A welding torch hangs beside a robot's tool axis, with its wire tip on that axis. This piece holds it. Measure from the underside of an insulating disc, 56 mm across, on the tool flange. The disc has a central spigot of 12 by 4 mm and, 20 mm from the axis on the torch's side, a 6.03 mm hole, 10 mm deep, for a 6 by 16 mm dowel that is pressed into this piece. Four M6 screws on a 40 mm circle come through insulating bushes with 9 mm sleeves, 13.8 mm long. The torch's axis passes a point 113 mm to the side and 112 mm below, leaning 13 degrees so that it nears the tool axis lower down. Its saddle has a flat back 32 mm from the torch's axis, on the tool axis side, with two M6 threads 22 mm apart and two 5 mm dowels. From the spot abreast of that point, the threads lie 11 mm up and down the torch, and the dowels 14 mm up and down and 15 mm to opposite sides, the upper one on the left as seen from the tool axis. The tip, 401 mm below, may be pushed with 100 N. Make 300 a year.

The piece is an angle: a foot under the disc and a leg along the torch. Bent sheet would spring back and lose the 13 degrees from piece to piece. I mill it from a 6061 block as one profile, 44 mm wide, so the angle comes from the cutter's path.

Foot and leg are both 14 mm thick. In the foot this suits the bushes' sleeves: they line all but 0.2 mm of each hole, and no screw there touches the bracket. A push of 100 N at the tip bends the foot with 100 × 0.394 = 39 N m. Across two bush holes 25.6 mm of width remain, which gives 39,400 / (25.6 × 14² / 6) = 47 MPa, far below yield.

A 12 mm recess, 5 mm deep, centres the foot on the disc, and a blind 6 mm hole holds the dowel that sets its direction. In the leg two dowel holes place the saddle and two 6.6 mm holes take its screws, so a torch can be taken off and put back true.

The model, in FreeCAD:

```python
"""Torch bracket.

The origin lies on the tool axis in the flange's face, 28 above the disc's underside; z runs up, and the torch hangs toward -y.
"""

import math
import FreeCAD as App
import Part
from FreeCAD import Vector

X, Y, Z = Vector(1, 0, 0), Vector(0, 1, 0), Vector(0, 0, 1)
TOOL_PITCH = 40
TOOL_PIN = 6
TORCH_DISC, TORCH_DISC_RIM, BRACKET_HALF, BRACKET_THICK, TORCH_CLAMP_AT, TORCH_LEAN = 28, 56, 22, 14, (-113, -140), 13
DISC_SPIGOT = (12, 4)
BRACKET_PIN_DEEP = 7
BUSH = 9  # they insulate the tool screws from the bracket
SADDLE_PIN = 5
SADDLE_PIN_AT = (15, 14)
SADDLE_SCREW_CLEAR = 6.6
SADDLE = 32


def outline(points, x):
    """A flat face through corners (y, z, radius), at x."""
    corners, edges = [], []
    for before, here, after in zip(points[-1:] + points[:-1], points, points[1:] + points[:1]):
        p, radius = Vector(x, here[0], here[1]), here[2]
        a = (Vector(x, before[0], before[1]) - p).normalize()
        b = (Vector(x, after[0], after[1]) - p).normalize()
        half = a.getAngle(b) / 2
        middle = p + (a + b).normalize() * (radius / math.sin(half) - radius)
        corners.append((p + a * (radius / math.tan(half)), middle, p + b * (radius / math.tan(half))))
    for (start, middle, end), following in zip(corners, corners[1:] + corners[:1]):
        edges.append(Part.Arc(start, middle, end).toShape())
        edges.append(Part.LineSegment(end, following[0]).toShape())
    return Part.Face(Part.Wire(edges))


def holes(d, span, points, out):
    return [Part.makeCylinder(d / 2, span[1] - span[0], p + out * span[0], out) for p in points]


TORCH = App.Placement(Vector(0, *TORCH_CLAMP_AT), App.Rotation(X, TORCH_LEAN))  # on the flange; z runs up the torch, y toward the bracket
BRACKET_PIN_AT = Vector(0, -TOOL_PITCH / 2, -TORCH_DISC)
SADDLE_SCREWS = [Vector(0, SADDLE + BRACKET_THICK, z) for z in (-11, 11)]  # in the torch's frame
SADDLE_PINS = [Vector(side * SADDLE_PIN_AT[0], SADDLE, side * SADDLE_PIN_AT[1]) for side in (-1, 1)]


def on_torch(y, z):
    point = TORCH.multVec(Vector(0, y, z))
    return point.y, point.z


BRACKET_OUTLINE = [(TORCH_DISC_RIM / 2, -TORCH_DISC, 2), (-88, -TORCH_DISC, 4), (*on_torch(SADDLE, 86), 4), (*on_torch(SADDLE, -24), 2), (*on_torch(SADDLE + BRACKET_THICK, -24), 2),
                   (*on_torch(SADDLE + BRACKET_THICK, 76), 8), (-74, -TORCH_DISC - BRACKET_THICK, 8), (TORCH_DISC_RIM / 2, -TORCH_DISC - BRACKET_THICK, 2)]
BRACKET_LEG_HOLES, BRACKET_LEG_WAY = [TORCH.multVec(p) for p in SADDLE_SCREWS], TORCH.Rotation.multVec(Y)
BRACKET_LEG_PINS = [TORCH.multVec(p) for p in SADDLE_PINS]
BUSH_SEATS = [Vector(TOOL_PITCH / 2 * math.cos(math.radians(a)), TOOL_PITCH / 2 * math.sin(math.radians(a)), -TORCH_DISC - BRACKET_THICK)
              for a in (45, 135, 225, 315)]

bracket = outline(BRACKET_OUTLINE, -BRACKET_HALF).extrude(X * (2 * BRACKET_HALF))
bracket = bracket.cut(
    holes(BUSH + 0.2, (0, BRACKET_THICK), BUSH_SEATS, Z)
    + holes(DISC_SPIGOT[0], (-DISC_SPIGOT[1] - 1, 0), [Vector(0, 0, -TORCH_DISC)], Z)
    + holes(TOOL_PIN, (-BRACKET_PIN_DEEP, 0), [BRACKET_PIN_AT], Z)
    + holes(SADDLE_PIN + 0.03, (0, BRACKET_THICK), BRACKET_LEG_PINS, BRACKET_LEG_WAY)
    + holes(SADDLE_SCREW_CLEAR, (-BRACKET_THICK, 0), BRACKET_LEG_HOLES, BRACKET_LEG_WAY)
)

result = bracket
Part.show(result)
```
